This plate closes the top of a walking robot's body and ties its eight hip mounts together. Two are needed a year. Datum: body centre, y toward the tail.

- Mounts: centres at (±50, ±75) and (±27.4, ±200.5), each with an M3 thread. A 6 mm dowel stands 9 mm to either side, fore and aft; at the end mounts this line turns 25° inward. Hip arms lie flat on the plate over the mounts.
- Nose and tail: M3 at (±8, ±212); their faces meet the plate at y = ±216.
- Eight circuit boards, 42 × 65 mm, lift out upward. Their outer screws at x = ±39, y = ±5, ±62, ±72 and ±129 are driven from above.
- Lid, 88 × 284 mm: M2.5 at (±38.5, ±45) and (±12, ±137.5).
- Radio: M2.5 at (±26, 158), 13 mm plug between. Stop button: 16 mm at (0, 195). Switch: 6 mm at (0, −165).
- Side panels stand under the plate and follow its outline, their outer faces at x = ±55.6 along the straight sides.
- Carries 10 N; people lift the 14 kg robot by its edge.

The plate must hold the hips in place, yet leave the boards open from above. I laser it from 2.5 mm 6061-T6, then drill, tap and countersink it.

The outline is 114 mm wide, 130 mm between the middle hips, and tapers to 56 mm at the ends, parallel to the splayed mounts. A 68 × 266 mm window lets the boards out. Ten notches widen it to x = ±42.5, just where a key must reach the outer board screws. What remains weighs about 178 g.

The hip arms cover the mounts' M3 screws, so those are countersunk: the 6.7 mm sink takes 1.65 of the 2.5 mm. The dowels pass through 6.5 mm holes, so they locate arm against mount, and the plate stays out of the arms' alignment as long as these holes lie within 0.25 mm. The countersinks do matter: their screws centre the mounts, and so set where each hip stands.

The lid and radio screw into M2.5 threads in the plate itself. Both edges of the outer rim have a 0.3 mm chamfer, because hands carry the robot there. A plain straight edge gives them no safe hold: at x = ±57 it stands only 1.4 mm out from the side panels, too little for fingers under 14 kg. So the outline widens by 8 mm on each side, to x = ±65, from y = −45 to 45; that gives a lip of 9.4 mm, still out of the legs' sweep, which at the plate's height comes no nearer than about x = ±72. Fingers under the lip aren't clear of it: lower down, the lift joints' caps swing in to about x = ±62, so press the stop button before lifting.

CAD program (FreeCAD, mm):

```python
"""Top deck. x and y are the brief's; the underside lies on z = 0, with the outer face up."""

import math
import FreeCAD as App
import Part
from FreeCAD import Vector

HIP_PITCH = 150
END_HIP_X, MID_HIP_X, SPLAY = 80, 108, 25
LEGS = ["L1", "L2", "L3", "L4", "R1", "R2", "R3", "R4"]
CLEAR = {2: 2.1, 2.5: 2.9, 3: 3.4, 4: 4.5, 5: 5.5}
SINK_D = 6.7  # ISO 10642 M3
ARM = 58
ARM_BOLT_Y = 9
DOWEL_D = 6
DECK_T, DECK_END, DECK_RIM = 2.5, 216, 7
DECK_BREAK = 0.3  # on both edges of the rim, which the hands carry the robot by
GRIP_X, GRIP_Y = 65, 45  # the rim widens between the middle hips, for fingers to hold
TOP_WINDOW = (68, 266)
KEY_NOTCH = 17
DRIVER_PITCH = 67
TONGUE_L = 8
TONGUE_SCREW_X = 8
STOP_BUTTON_AT, SWITCH_AT = (0, 195), (0, -165)  # on the top deck, out of the legs' sweep
STOP_BUTTON_HOLE = 16.2
SWITCH_HOLE = 6.2
RADIO_Y = 158
RADIO_SCREW_X = 26


def corners(x, y):
    return [(i * x, j * y) for j in (-1, 1) for i in (-1, 1)]


LID_SCREWS = corners(38.5, 45) + corners(12, 137.5)
TONGUE_SCREWS = corners(TONGUE_SCREW_X, DECK_END - TONGUE_L / 2)
RADIO_SCREWS = [(-RADIO_SCREW_X, RADIO_Y), (RADIO_SCREW_X, RADIO_Y)]


def point(place, x=0, y=0, z=0):
    return [round(v, 4) for v in place.multVec(Vector(x, y, z))]


def side(leg):
    return 1 if leg[0] == "R" else -1


def row(leg):
    return int(leg[1]) - 2.5


def splay(leg):
    return {"1": SPLAY, "4": -SPLAY}.get(leg[1], 0)


def hip(leg, swing):
    """On the hip axis, in the body; +x runs out along the leg."""
    x = END_HIP_X if splay(leg) else MID_HIP_X
    turn = -swing if side(leg) > 0 else 180 + swing
    return App.Placement(Vector(side(leg) * x, row(leg) * HIP_PITCH, 0), App.Rotation(Vector(0, 0, 1), turn))


def mount(leg):
    return hip(leg, splay(leg)) * App.Placement(Vector(-ARM, 0, 0), App.Rotation())


MOUNT_SCREWS = [tuple(point(mount(leg))[:2]) for leg in LEGS]
ARM_BOLTS = [tuple(point(mount(leg), y=y)[:2]) for leg in LEGS for y in (-ARM_BOLT_Y, ARM_BOLT_Y)]


def flank(out):
    """The body's side, so far outside the hip mounts' middles: its x, and the y at which it turns in."""
    x = MID_HIP_X - ARM + out
    end_x, end_y, _ = point(mount("R4"), x=out)
    return x, end_y - (x - end_x) / math.tan(math.radians(SPLAY))


def upright_edges(shape):
    return [edge for edge in shape.Edges if edge.BoundBox.ZLength > 1]


def rim_edges(deck):
    return [edge for edge in deck.Edges if edge.BoundBox.ZLength < 0.1]


def deck_blank():
    x, y = flank(DECK_RIM)
    tip = x - (DECK_END - y) * math.tan(math.radians(SPLAY))
    right = [(tip, -DECK_END), (x, -y), (x, -GRIP_Y), (GRIP_X, -GRIP_Y),
             (GRIP_X, GRIP_Y), (x, GRIP_Y), (x, y), (tip, DECK_END)]
    outline = [Vector(u, v, 0) for u, v in right + [(-u, -v) for u, v in right]]
    blank = Part.Face(Part.makePolygon(outline + outline[:1])).extrude(Vector(0, 0, DECK_T))
    blank = blank.makeFillet(3, upright_edges(blank))
    return blank.makeChamfer(DECK_BREAK, rim_edges(blank))


def block(x, y, width, length):
    """A cutter through the deck, centred on x and y."""
    return Part.makeBox(width, length, DECK_T + 2, Vector(x - width / 2, y - length / 2, -1))


def top_window():
    """Notches in the window let a key reach the driver boards' outer screws."""
    end = (TOP_WINDOW[1] - KEY_NOTCH) / 2
    notches = [block(s * TOP_WINDOW[0] / 2, y, KEY_NOTCH, KEY_NOTCH)
               for s in (-1, 1) for y in (-end, -DRIVER_PITCH, 0, DRIVER_PITCH, end)]
    window = block(0, 0, *TOP_WINDOW).multiFuse(notches).removeSplitter()
    # the notches' outer corners
    rounded = [edge for edge in upright_edges(window) if abs(edge.CenterOfMass.x) > TOP_WINDOW[0] / 2 + 1]
    return window.makeFillet(3, rounded)


def deck_holes(places, d):
    """Plain holes through the deck."""
    return [Part.makeCylinder(d / 2, DECK_T + 2, Vector(x, y, -1)) for x, y in places]


def sunk_holes(places, d):
    """Holes countersunk at 90 degrees from the outer face."""
    neck = DECK_T - (SINK_D - d) / 2
    holes = []
    for x, y in places:
        shank = Part.makeCylinder(d / 2, neck + 1, Vector(x, y, -1))
        # the sink runs on 1 mm above the face
        sink = Part.makeCone(d / 2, SINK_D / 2 + 1, DECK_T + 1 - neck, Vector(x, y, neck))
        holes.append(shank.fuse(sink))
    return holes


FRAME_HOLES = sunk_holes(MOUNT_SCREWS + TONGUE_SCREWS, CLEAR[3])
TOP_DECK_HOLES = (FRAME_HOLES
                  + deck_holes(ARM_BOLTS, DOWEL_D + 0.5)
                  + deck_holes([STOP_BUTTON_AT], STOP_BUTTON_HOLE)
                  + deck_holes([SWITCH_AT], SWITCH_HOLE)
                  + deck_holes(LID_SCREWS + RADIO_SCREWS, 2.5)  # tapped
                  + deck_holes([(0, RADIO_Y)], 13))  # the radio's plug passes

deck = deck_blank().cut(top_window())
deck = deck.cut(TOP_DECK_HOLES)

result = deck
Part.show(result)
```
